Between the hub of a pipe tool and its outer plate we need a dry chamber for a circuit board. You design the ring that forms it; six a year.

Hub and plate face each other 29 mm apart. Each has a 79.95 mm spigot, 10 mm long, with a 3 mm O-ring on it. The hub offers twelve M6 threads on a 138 mm circle. Nine take socket screws with 10 mm heads. The other three take M6 ends of 10 mm rods, whose shoulders land on your ring; 18 mm of M6 has to reach 10 mm into the hub. The plate goes on afterwards, with twelve M5 x 16 screws on a 98 mm circle through its 8 mm thickness, turned by 15 degrees from the M6. Recovery pulls the plate with 500 N. Outside is water, at up to 1 bar.

The ring has to be screwed to the hub first and then take the plate, so I give it two diameters. A flange 165 mm across and 8 mm thick lies on the hub. Its thickness leaves the rods' M6 ends the 10 mm they need in the thread. Above it a neck of 112 mm rises to the full 29 mm. The M6 heads begin at radius 64, 8 mm outside the neck, so a key reaches them freely.

The bore is 80 mm right through, and both O-rings seal in it. Its mouths have 1 mm chamfers, so that the rings aren't cut on the way in.

The neck's wall is 16 mm. That is set by the M5 threads, 10 mm deep, which keep at least 4.5 mm of metal on either side; pull and water pressure need far less. I turn it from 6061-T6, drill and tap it, and anodise it against the water.

CAD program (build123d, mm):

```python
"""Service flange."""

import math
from build123d import *

LEAD_IN = 0.5
CLEARANCE = {3: 3.4, 4: 4.5, 5: 5.5, 6: 6.6, 8: 8.4}
SPIGOT_D = 80
RING_D, RING_T, RING_GAP, NECK_D, NECK_PCD, NECK_THREAD = 165, 8, 21, 112, 98, 10
BOLT_PCD = 138
BOLTS = 12
BOLT_TURN = 10


def polar(radius, angle):
    return radius * math.cos(math.radians(angle)), radius * math.sin(math.radians(angle))


def circle_of(pcd, count, start=0):
    return [polar(pcd / 2, start + k * 360 / count) for k in range(count)]


def chamfered(corners):
    """A line of corners (r, z) or (r, z, chamfer), with each chamfer cut."""
    line = []
    for k, (r, z, *edge) in enumerate(corners):
        if not edge:
            line.append((r, z))
            continue
        for other in (corners[k - 1], corners[(k + 1) % len(corners)]):
            step = edge[0] / math.dist((r, z), other[:2])
            line.append((r + (other[0] - r) * step, z + (other[1] - z) * step))
    return line


def half_section(corners):
    """The sketch that a turned piece is revolved from."""
    with BuildSketch(Plane.XZ) as section:
        with BuildLine():
            Polyline(*chamfered(corners), close=True)
        make_face()
    return section.sketch


FLANGE_BOLTS = circle_of(BOLT_PCD, BOLTS, BOLT_TURN)
NECK_BOLTS = circle_of(NECK_PCD, BOLTS, BOLT_TURN + 15)
FLANGE_L = RING_T + RING_GAP
FLANGE_PROFILE = [(SPIGOT_D / 2, 0, 1), (RING_D / 2, 0, 1), (RING_D / 2, RING_T, 1), (NECK_D / 2, RING_T), (NECK_D / 2, FLANGE_L, LEAD_IN), (SPIGOT_D / 2, FLANGE_L, 1)]

with BuildPart() as flange:
    revolve(half_section(FLANGE_PROFILE), Axis.Z)
    with Locations(*FLANGE_BOLTS):
        Hole(CLEARANCE[6] / 2)
    with Locations(Plane.XY.offset(FLANGE_L)), Locations(*NECK_BOLTS):
        Hole(5 / 2, NECK_THREAD)

result = flange.part
```
